- Left half of a toy robot's fixed helmet and collar. It meets the right half on the mid-plane.
- Datum: the tilt axis at the mid-plane.
- A face ball of 32 mm radius turns inside, 10 degrees down to 90 up. Its side is flat, 24.6 mm out, with a 12.25 mm bearing hole in a 1.8 mm wall. Two eyes, 21 mm across and 12 out, reach 40 mm from the axis.
- Two 1.5 mm wire bundles run from the face's axis down to the torso.
- The torso's top is 34.6 mm down, its underside 36.4. Its neck hole reaches 20.2 out and 9.15 each way from a line 5 mm behind the axis, where the torso's front and rear shells part. From 32.3 behind the axis the top is bevelled, and falls to 41.5 down at 40 behind.
- An ear cap needs a 9 mm hole and a flat seat, 30.6 out.
- At the back, 26.3 down, sits a 10 x 6 mm button; its board, 16 x 9 x 1.6, stands 29.3 to 30.9 behind the axis.
- 50 N on the crown; 50,000 a year.

Almost everything this half must hold lies along the tilt axis, so it is moulded sideways, in ABS with a 1.7 mm wall. Stub, bosses, board slot and neck all release in that one direction.

The face bears on a 12 mm stub, with a shoulder that leaves 0.15 mm of side play. The stub is hollow, 9 mm inside, so the wires pass on the axis and only twist. A slot in its lower back lets them out towards the neck. The ear cap closes the same bore.

The face opening runs back past the crown, because the eyes must point straight up. Its rim is rounded by 0.7.

The neck spreads under the torso's roof, 4.5 mm forward and less behind, so the closed torso traps it. The collar's foot stands on top: half of 50 N over some 60 mm of wall is about 0.25 MPa.

Two holes of 2.2 mm take the right half's cemented pins, and two bosses in the neck take screws.

The part in FreeCAD (millimetres):

```python
"""Left helmet.

The tilt axis lies at y = 5, z = 119: y = 0 is where the torso's shells part, and z = 0 is the floor.
The face looks along +y. The half is built as a right one, at +x, and mirrored to -x at the end.
"""

import math
import FreeCAD as App
import Part
from FreeCAD import Vector

FRONT = 1
REAR = -1
DRAFT = math.tan(math.radians(0.6))
SMALL_PILOT = 1.65
SMALL_BOSS = 4.2
LEAD_IN = 0.3
BOARD = 1.6
WALL = 1.8
TORSO_TOP = 84.4
BEVEL_Y, CHEST_Y = 27.3, 35
CHEST_TOP = 77.5
NECK_X, NECK_Y, NECK_FLANGE, NECK_BOTTOM = 20, 9, 4.5, 79.6
PIVOT_Y, PIVOT_Z, HELMET_WALL, RIM_BLEND = 5, 119, 1.7, 0.7
DOME_CY, DOME_CZ, DOME_R = 0.7, 119.2, 31.7
BROW = [(0, 0), (15, 0), (30, 0), (42, 0), (50, 0.2), (57, 0.6), (66, 0.7), (80, 0.4), (96, -0.4), (112, -2)]  # angle from the back, swell
CHEEK_R, CHEEK_X, EAR_X, EAR_SEAT_R = 34.1, 31.6, 30.6, 11.4
CREST = [(-4, 31.9, 3.8, 4.8, 31.2), (14, 32.5, 4.1, 6.8, 31.8), (30, 34.2, 4.5, 8.6, 32.3), (44, 36.8, 5, 9.9, 32.9), (56, 38.4, 5.3, 10.6, 33.3), (66, 37.9, 5.5, 10.9, 33.4), (76, 34.2, 5.7, 11, 32.6)]
CREST_END = CREST[-2][0]
OPENING = [(-19, 46), (-16.8, 34), (-17.4, 29), (-19.2, 24.5), (-17.4, 20.8), (-12, 19.4), (-4, 20), (6, 19.4), (14.6, 13.8), (20.1, 1), (18, -10), (12.5, -19.5), (12, -26), (15.5, -31), (30, -42)]
COLLAR_TOP, COLLAR_KNEE, COLLAR_RIM, COLLAR_BACK_Y, COLLAR_FRONT_Y, COLLAR_FACET = 119.3, 115.2, 3.6, -15.5, 22, 3.5
COLLAR_UPPER = [(0, -35), (15, -33.4), (27, -28.4), (34.2, -20.4), (36.5, -10), (36.7, 0)]
COLLAR_LOWER = [(0, -33.3), (13.5, -31.6), (24.5, -26.8), (31.5, -18), (34.2, -8), (34.8, 3)]
BEAD_OUT, BEAD_HIGH, BEAD_BLEND = 1.3, 2.8, 1
TRUNNION_D, TRUNNION_BORE, SIDE_PLAY = 12, 9, 0.15
WIRE_WAY = 228
HELMET_PINS, HELMET_PIN = [(-17.5, 149), (-31, 108)], 2.2
NECK_SCREW_Y, NECK_SCREW_Z = 10, 77.5
BUTTON_W = 10
BUTTON_H = 6
BUTTON_Z = 92.7
SNOOZE_Y = -25.9
SNOOZE_W = 16
SNOOZE_H = 9
SNOOZE_FREE = 5.2
BALL_FLAT = 24.6
FACE_WALL = 1.8


def pin(place, d, length, flare=False, lead_in=False):
    """A round peg, boss or hole along Z, d across at its origin. It narrows by the draft, or widens if it flares; its thin end may have a lead-in."""
    cone = Part.makeCone(d / 2, d / 2 + (1 if flare else -1) * DRAFT * length, length)
    if lead_in:
        circles = [edge for edge in cone.Edges if isinstance(edge.Curve, Part.Circle)]
        cone = cone.makeChamfer(LEAD_IN, [min(circles, key=lambda edge: edge.Curve.Radius)])
    return cone.transformed(place.toMatrix())


def rib(place, w, h, length, flare=False):
    """A rib, pad or pocket along Z, w by h at its origin, drafted like a pin."""
    more = (2 if flare else -2) * DRAFT * length
    ends = []
    for a, b, z in ((w / 2, h / 2, 0), ((w + more) / 2, (h + more) / 2, length)):
        ends.append(Part.makePolygon([Vector(-a, -b, z), Vector(a, -b, z), Vector(a, b, z), Vector(-a, b, z), Vector(-a, -b, z)]))
    return Part.makeLoft(ends, True, True).transformed(place.toMatrix())


def along_x(x, y, z, way=1):
    return App.Placement(Vector(x, y, z), App.Rotation(Vector(0, 1, 0), Vector(0, 0, way), Vector(way, 0, 0), "ZXY"))


def turn(axis, angle):
    return App.Placement(Vector(0, 0, 0), App.Rotation(axis, angle))


def polar(r, angle):
    return r * math.cos(math.radians(angle)), r * math.sin(math.radians(angle))


def inset(points, by):
    """A counter-clockwise polygon with its edges moved inward, all alike or each by its own distance."""
    by = by if isinstance(by, list) else [by] * len(points)
    lines = []
    for (x0, y0), (x1, y1), d in zip(points, points[1:] + points[:1], by):
        a, b = y0 - y1, x1 - x0
        lines.append((a, b, a * x0 + b * y0 + d * math.hypot(a, b)))
    return [((c * e - f * b) / (a * e - d * b), (a * f - d * c) / (a * e - d * b)) for (a, b, c), (d, e, f) in zip(lines[-1:] + lines, lines)]


def faceted(*sections):
    """A solid with flat facets through polygons across X, each given as (x, points)."""
    return Part.makeLoft([Part.makePolygon([Vector(x, y, z) for y, z in points + points[:1]]) for x, points in sections], True, True)


def spline(points):
    curve = Part.BSplineCurve()
    curve.interpolate(Points=points)
    return curve.toShape()


def guided_spline(points, start, end):
    """A spline with given directions at its ends."""
    curve = Part.BSplineCurve()
    curve.interpolate(Points=points, InitialTangent=start, FinalTangent=end)
    return curve.toShape()


def lines(*points):
    return [Part.makeLine(a, b) for a, b in zip(points, points[1:])]


def slot(span, r, z=0):
    """The outline of a slot along X, with span between the centres of its ends."""
    a = span / 2
    return Part.Wire([
        Part.LineSegment(Vector(-a, -r, z), Vector(a, -r, z)).toShape(),
        Part.Arc(Vector(a, -r, z), Vector(a + r, 0, z), Vector(a, r, z)).toShape(),
        Part.LineSegment(Vector(a, r, z), Vector(-a, r, z)).toShape(),
        Part.Arc(Vector(-a, r, z), Vector(-a - r, 0, z), Vector(-a, -r, z)).toShape(),
    ])


def spheroid(r, x, flat):
    """The right half of a ball that is r in radius about X, x long and cut off at flat."""
    end = math.asin(flat / x)
    arc = Part.Ellipse(Vector(0, -r, 0), Vector(x, 0, 0), Vector(0, 0, 0)).toShape(0, end)
    sides = lines(Vector(flat, -r * math.cos(end), 0), Vector(flat, 0, 0), Vector(0, 0, 0), Vector(0, -r, 0))
    return Part.Face(Part.Wire([arc] + sides)).revolve(Vector(0, 0, 0), Vector(1, 0, 0), 360)


PIVOT = App.Placement(Vector(0, PIVOT_Y, PIVOT_Z), App.Rotation())


def collar_plan(points, z, by):
    """Half of the collar's section at one height, moved in by a wall or out by the bead."""
    (x, y), back = points[-1], points[0][1]
    curve = [Vector(px * (x - by) / x, y + (py - y) * (y - back - by) / (y - back), z) for px, py in points]
    corners = [curve[-1], Vector(x - by, 30, z), Vector(0, 30, z), curve[0]]
    return Part.Wire([guided_spline(curve, Vector(1, 0, 0), Vector(0, 1, 0))] + lines(*corners))


def collar_wall(by):
    knee = COLLAR_KNEE - 0.4 * max(by, 0)
    rows = [(COLLAR_LOWER, CHEST_TOP - 2, by), (COLLAR_UPPER, knee, by), (COLLAR_UPPER, knee + 5, by + COLLAR_RIM * 5 / (COLLAR_TOP - COLLAR_KNEE))]
    return Part.makeLoft([collar_plan(*row) for row in rows], True, True)


def collar_side(wall, top=None):
    """The collar seen from the side: it stands on the torso's top and back bevel, and slopes down at the front."""
    floor = TORSO_TOP + 0.05
    under = [(-45, CHEST_TOP - 0.2), (-CHEST_Y - 0.3, CHEST_TOP - 0.2), (-BEVEL_Y, floor - DRAFT * BEVEL_Y), (0, floor)]
    if top:
        outline = under + [(COLLAR_FRONT_Y - 6, floor), (COLLAR_FRONT_Y - 6 - top, floor + top)] + [(y, z + top + 0.9 * (y < -30)) for y, z in under[::-1]]
        return faceted((0, outline), (40, inset(outline, 40 * DRAFT)))
    outline = under + [(COLLAR_FRONT_Y, floor), (COLLAR_BACK_Y, COLLAR_TOP), (-45, COLLAR_TOP)]
    rows = [(0, 0), (32 - 0.4 * wall, 0), (38, COLLAR_FACET)]
    return faceted(*[(x, inset(outline, [wall + x * DRAFT + facet * (k == 4) for k in range(7)])) for x, facet in rows])


def middle_normal(face):
    u0, u1, v0, v1 = face.ParameterRange
    return face.normalAt((u0 + u1) / 2, (v0 + v1) / 2)


def bead():
    """The rounded bead round the collar's foot."""
    ring = collar_wall(-BEAD_OUT).common(collar_side(0, BEAD_HIGH)).removeSplitter()
    top = [edge for face in ring.Faces if middle_normal(face).z > 0.75 for edge in face.Edges]
    outside = [edge for face in ring.Faces if middle_normal(face).x > 0.3 for edge in face.Edges]
    edges = [edge for edge in ring.Edges if any(edge.isSame(e) for e in top) and any(edge.isSame(e) for e in outside)]
    return ring.makeFillet(BEAD_BLEND, edges)


def crest(wall):
    """The right half of the crest; with a wall, its hollow, which ends behind the brow."""
    rows = CREST[2:-2] + [(CREST_END - 1.6 * wall, *CREST[-2][1:])] if wall else CREST
    sections = []
    for angle, top, top_half, half, shoulder in rows:
        outline = inset([(0, 26), (half + 0.3, 26), (half, shoulder), (top_half, top - 0.15), (0, top)], [0, wall, wall, wall, 0])
        points = [Vector(x, DOME_CY - polar(r, angle)[0] - x * wall * DRAFT, DOME_CZ + polar(r, angle)[1]) for x, r in outline]
        sections.append(Part.makePolygon(points + points[:1]))
    return Part.makeLoft(sections, True, False, False, 8)


def helmet(wall=0):
    """The right half of dome, cheek, crest and collar; with a wall, the room inside."""
    rim = []
    for angle, swell in BROW:
        back, out = polar(DOME_R - wall + swell * (1 - wall / 3), angle)
        rim.append(Vector(out, DOME_CY - back, DOME_CZ))
    profile = [guided_spline(rim, Vector(1, 0, 0), Vector(-0.45, 0.9, 0))] + lines(rim[-1], Vector(0, rim[-1].y, DOME_CZ), rim[0])
    body = Part.Face(Part.Wire(profile)).revolve(Vector(0, 0, DOME_CZ), Vector(0, 1, 0), 360)
    body = body.common(Part.makeBox(EAR_X - wall, 90, 90, Vector(0, -45, DOME_CZ - 45)))
    body = body.fuse(spheroid(CHEEK_R - wall, CHEEK_X - wall, EAR_X - wall).translated(Vector(0, PIVOT_Y, PIVOT_Z)))
    # The ear's seat runs on to the collar, and the wires pass under it
    seat_r = EAR_SEAT_R - wall
    seat = Part.makeLoft([slot(14, seat_r), slot(14, seat_r + 6 * math.tan(math.radians(8)), -6)], True, True)
    place = along_x(EAR_X - wall, PIVOT_Y, PIVOT_Z) * turn(Vector(0, 0, 1), WIRE_WAY) * App.Placement(Vector(7, 0, 0), App.Rotation())
    body = body.fuse(seat.transformed(place.toMatrix())).removeSplitter()
    body = body.fuse(crest(wall)).removeSplitter()
    body = body.fuse(collar_wall(wall).common(collar_side(wall))).removeSplitter()
    if not wall:
        body = body.fuse(bead()).removeSplitter()
    return body


def helmet_openings():
    """The face opening, the bores of neck and trunnion, and the button's slot, in the right half."""
    curve = [Vector(-1, PIVOT_Y + y, PIVOT_Z + z) for y, z in OPENING]
    corners = [Vector(-1, PIVOT_Y + y, PIVOT_Z + z) for y, z in (OPENING[-1], (60, -42), (60, 46), OPENING[0])]
    face_opening = Part.Face(Part.Wire([spline(curve)] + lines(*corners))).extrude(Vector(1, 0.022, 0.012) * 45)
    neck_bore = rib(along_x(0, 0, NECK_BOTTOM + 3.6), 2 * NECK_Y - 3.2, 7.8, NECK_X - 1.6)
    trunnion_bore = pin(along_x(EAR_X + 0.5, PIVOT_Y, PIVOT_Z, -1), TRUNNION_BORE, 10, flare=True)
    button = Part.Face(slot(BUTTON_W - BUTTON_H, (BUTTON_H + 0.3) / 2)).extrude(Vector(0, 0, 6))
    place = App.Placement(Vector(0, -30.5, BUTTON_Z), App.Rotation(Vector(1, 0, 0), 90))
    return [face_opening, neck_bore, trunnion_bore, button.transformed(place.toMatrix())]


board_y, flange_z = SNOOZE_Y + BOARD / 2 - 0.1, TORSO_TOP - WALL - 0.25
shoulder = along_x(BALL_FLAT + SIDE_PLAY, PIVOT_Y, PIVOT_Z)
outer = helmet()

# Holder of the snooze board, pin bosses, and the face's bearing: a hollow stub
half = rib(along_x(SNOOZE_FREE, board_y, BUTTON_Z), BOARD + 2.4, SNOOZE_H + 2.4, 26, flare=True)
half = half.fuse(rib(along_x(SNOOZE_FREE, board_y, BUTTON_Z - SNOOZE_H / 2 - 2), 1.2, 4, 26, flare=True))
for y, z in HELMET_PINS:
    half = half.fuse(pin(along_x(0, y, z), HELMET_PIN + 2.2, 24, flare=True))
half = half.fuse(pin(shoulder, TRUNNION_D + 3, 6, flare=True))
half = half.fuse(pin(along_x(BALL_FLAT - FACE_WALL - 0.2, PIVOT_Y, PIVOT_Z), TRUNNION_D, 8, flare=True, lead_in=True))
half = half.removeSplitter().common(helmet(HELMET_WALL / 2))
half = half.fuse(outer.cut(helmet(HELMET_WALL))).removeSplitter()

# Neck: the front shell traps its flange, the rear shell its dovetail, which slopes like the back bevel
neck = [(-NECK_Y - 2.6, NECK_BOTTOM), (NECK_Y + NECK_FLANGE, NECK_BOTTOM), (NECK_Y + NECK_FLANGE, flange_z), (NECK_Y, flange_z),
        (NECK_Y, TORSO_TOP + 1.2), (-NECK_Y, TORSO_TOP + 1.2), (-NECK_Y, flange_z), (-NECK_Y - 2.6, flange_z - 2.3)]
half = half.fuse(faceted((0, neck), (NECK_X, inset(neck, DRAFT * NECK_X)))).removeSplitter()
screws = [along_x(0, way * NECK_SCREW_Y, NECK_SCREW_Z) for way in (FRONT, REAR)]
for screw in screws:
    half = half.fuse(pin(screw, SMALL_BOSS + 0.8, 8))
for screw in screws:
    half = half.cut(pin(screw, SMALL_PILOT, 8))
for opening in helmet_openings():
    half = half.cut(opening)
half = half.removeSplitter()

rim = max([face for face in half.Faces if isinstance(face.Surface, Part.SurfaceOfExtrusion)], key=lambda face: face.Area)
rim_edges = []
for edge in rim.Edges:
    middle = edge.valueAt(edge.getParameterByLength(edge.Length / 2))
    if middle.x > 0.1 and outer.Shells[0].distToShape(Part.Vertex(middle))[0] < 0.01:
        rim_edges.append(edge)
half = half.makeFillet(RIM_BLEND, rim_edges)

board = along_x(SNOOZE_FREE, board_y, BUTTON_Z)
half = half.cut(rib(board, BOARD + 0.3, SNOOZE_H + 0.3, SNOOZE_W / 2 - SNOOZE_FREE + 0.15))
half = half.cut(rib(board, BOARD, SNOOZE_H - 2, 15))
for y, z in HELMET_PINS:
    half = half.cut(pin(along_x(0, y, z), HELMET_PIN, 4.5))
wire_way = PIVOT * turn(Vector(1, 0, 0), WIRE_WAY) * along_x(EAR_X - HELMET_WALL - 0.1, TRUNNION_D / 2, 0, -1)
half = half.cut(rib(wire_way, 6, 4.4, 8, flare=True))

result = half.mirror(Vector(0, 0, 0), Vector(1, 0, 0))
Part.show(result)
```
